A robot's turning column ends its travel when a sliding iron block squeezes a buffer against a fixed abutment. All this happens in a ring-shaped, greased trough. Angles count from the abutment's face, radii from the column's axis, heights from the trough's floor.

- Block: radius 106 to 156, at least 48.5 mm high. It must meet the buffer at 66°.
- Inner wall: radius 100, 18 mm high. Above it the reducer's case, also of radius 100, turns with the column. Outer wall: radius 156.3 near the block, 166 near the abutment, up to 36°.
- Cover: 49 mm above the floor, open above the outer part of the block's track. The opening ends at 33°, where the block's raised top would strike the cover.
- Fixing point: one M8 thread in the floor, at radius 136 and 5°.
- Energy: 924 J in one stop. Torque on the column at most 4.9 kN m.
- One buffer serves each direction, and both should be the same piece.
- 600 a year.

The energy needs volume, so the buffer fills the whole 66° between block and abutment. Its section is 40 × 40 mm, from radius 116 to 156, which just passes the outer wall.

Less its holes it holds 235 cm³, so 924 J is 3.9 J/cm³. Rubber stiffens as it is squeezed: when a share λ of its length is left and its sides are free, it has taken E/6 × (λ² + 2/λ − 3) and presses with E/3 × (1/λ² − λ). A polyurethane rubber of 90 Shore A, at an estimated 40 MPa, is then squeezed by 37 % and presses with 26 MPa. On a mean section of 1,500 mm², less the holes, the force is 39 kN, or 5.3 kN m at radius 136. That is over the limit.

So the rubber must be softer: about 85 Shore A, at an estimated 25 MPa. With free sides it is squeezed by 45 % and presses with 23 MPa, which makes 34.5 kN, or 4.7 kN m.

But the part as drawn meets the cover: at a squeeze of 33 % it has risen from 40 to 49 mm, and from there it can only widen. With its height held at h = 49/40 of what it was, the rubber has taken E/6 × (λ² + h² + 1/(λh)² − 3) and presses with E/3 × (1/(λ³h²) − λ). At 25 MPa that is a squeeze of 44 % and 27 MPa, or 5.5 kN m, and a still softer rubber gains nothing. The part misses the limit.

So the section must be lower and wider: 34 mm high, from radius 108 to 156. It also holds 235 cm³, and at a squeeze of 45 % it grows to 46 × 65 mm, within the 49 × 66 mm near the abutment. Its sides stay all but free, so the torque is about 4.7 kN m. That stays only 4 % under the limit, so the modulus must be tested, and the force of a whole stop too. At 30 MPa the torque reaches the limit, and at 19 MPa the block reaches the cover.

Squeezed rubber must go somewhere. Six 9 mm holes, 11° apart, and 16 mm to the inner wall give it room, but not enough alone. With the 9 mm under the cover and the 10 mm outside it near the abutment, the 36° that are left hold about 270 cm³, for 235 cm³ of rubber. The lower section has 8 mm to the inner wall and 15 mm under the cover instead. The hole at 5° also takes the M8 screw, close to the abutment, where the rubber moves least. The head fits in the 9 mm under the cover.

The section is symmetrical about mid-height, so the piece turned over serves the other direction. One two-part mould makes both.

The part in build123d (millimetres):

```python
"""Stop buffer.

The origin lies on the column's axis at the buffer's mid-height, 20 above the trough's floor.
Angles run negative from the abutment's face at 0 to the block at -66.
"""

import math
from build123d import *

CLEAR = {3: 3.4, 4: 4.5, 5: 5.5, 6: 6.6, 8: 9, 10: 11, 12: 13.5, 14: 15.5, 16: 18}


def polar(r, angle):
    return r * math.cos(math.radians(angle)), r * math.sin(math.radians(angle))


def sector(r0, r1, start, end):
    """A part of a ring, between two angles."""
    inner, outer = ([Vector(*polar(r, a)) for a in (start, (start + end) / 2, end)] for r in (r0, r1))
    return Face(Wire([Edge.make_line(inner[0], outer[0]), Edge.make_three_point_arc(*outer), Edge.make_line(outer[2], inner[2]), Edge.make_three_point_arc(*inner[::-1])]))


def prism(plane, face, z0, z1, mode=Mode.ADD, draft=0):
    """Extrudes a face from z0 to z1 over a plane."""
    extrude(plane.offset(z0) * face, abs(z1 - z0), plane.z_dir * (z1 - z0), taper=draft, mode=mode)


BUFFER_R, BUFFER, BUFFER_ARC, BUFFER_CORES = 136, 40, 66, 6
BUFFER_TAIL = 5

with BuildPart() as buffer:
    prism(Plane.XY, sector(BUFFER_R - BUFFER / 2, BUFFER_R + BUFFER / 2, -BUFFER_ARC, 0), -BUFFER / 2, BUFFER / 2)
    with PolarLocations(BUFFER_R, BUFFER_CORES, -BUFFER_TAIL, -BUFFER_ARC):  # the first hole takes the screw
        Hole(CLEAR[8] / 2)

result = buffer.part
```
